Design the piece that carries an exoskeleton's right hip drive and sets how wide the hips are. Distances are from the body's centre and the pelvis bar's mid-height.

- The bar ends at 178 mm. Its rear face has a groove 20 mm wide and 3.2 mm deep along mid-height, and four M6 threads at 150 and 170 mm, 18 mm above and below.
- The drive's bracket is 32 mm wide, centred at 205 mm in the middle setting. It has the same groove and three M6 threads: two 5 mm below mid-height, 9 mm either side of its centre, and one 5 mm above, on centre.
- Travel from there: 10 mm inward, 40 mm outward, with positive ends, set by hand tools.
- Never come closer than 80 mm to the body's centre.
- Loads at any setting: 120 N m about the slide's length from the drive; 55 N m trying to swing the leg sideways.
- 40 a year, indoors.

The drive's 120 N m twists this piece, and at the widest setting 51 mm of it stands free between bar and bracket, slots included. I mill it from 7075 flat bar, 121 mm long, 52 high and 15 thick over its rib. The strip between the slots is 29.4 by 12 mm and alone sees about 110 MPa in shear.

Two slots 6.6 mm wide take the four clamping screws. Each is 76 mm long: 50 mm of travel, 20 mm between screws and 6 mm of screw. Their ends are therefore the stops.

A rib 19.96 mm wide and 3 mm high runs the full length. It fits both grooves and takes the sideways swing, so that doesn't hang on friction. At the widest setting 38 mm of it is still in the bar. Being 0.2 mm shallower than the groove, it lets the flat faces clamp. Rib, slots and the three bracket holes are cut in one set-up, which keeps them parallel.

CAD program (CadQuery, mm):

```python
"""Right hip slide. The body's centre is x = 0, with the right side at -x; the pelvis bar's mid-height is z = 50 and its rear face y = 12."""

import cadquery as cq

HIP_X = 205
HIP_SLIDE = (-10, 40)
HALF = 16
BAR_Z, BAR_T = (15, 85), 12
BAR_MID = sum(BAR_Z) / 2
ARM_X, ARM_H, RIB_W, RIB_H, RIB_PLAY, ARM_SCREW_X, ARM_ROWS = 100, 52, 20, 3, 0.04, (150, 170), (-18, 18)  # the hip slides
CLEAR = {2.5: 2.9, 3: 3.4, 4: 4.5, 5: 5.5, 6: 6.6}  # ISO 273

HIP_BOLTS = [(-9, BAR_MID - 5), (9, BAR_MID - 5), (0, BAR_MID + 5)]  # three to a side


def make_right_hip_slide():
    """Sets the hip's width. Its rib runs in the pelvis bar and keys the drive's bracket against the leg's roll."""
    ends, (inner, outer) = (-HIP_X - HALF, -ARM_X), ARM_SCREW_X
    length, middle = ends[1] - ends[0], sum(ends) / 2
    slot = (HIP_SLIDE[0] - outer - 3, HIP_SLIDE[1] - inner + 3)

    return (
        cq.Workplane("XZ", origin=(0, BAR_T, 0))
        .moveTo(middle, BAR_MID)
        .rect(length, ARM_H)
        .extrude(-BAR_T)
        .edges("|Y")
        .fillet(5)
        # rib
        .moveTo(middle, BAR_MID)
        .rect(length, RIB_W - RIB_PLAY)
        .extrude(RIB_H)
        # slots and bolt holes, from the front face
        .copyWorkplane(cq.Workplane("XZ", origin=(0, 2 * BAR_T, 0)))
        .pushPoints([(sum(slot) / 2, BAR_MID + z) for z in ARM_ROWS])
        .slot2D(slot[1] - slot[0], CLEAR[6])
        .cutBlind(BAR_T + RIB_H)
        .pushPoints([(-HIP_X + dx, z) for dx, z in HIP_BOLTS])
        .circle(CLEAR[6] / 2)
        .cutBlind(BAR_T + RIB_H)
    )


result = make_right_hip_slide()
```
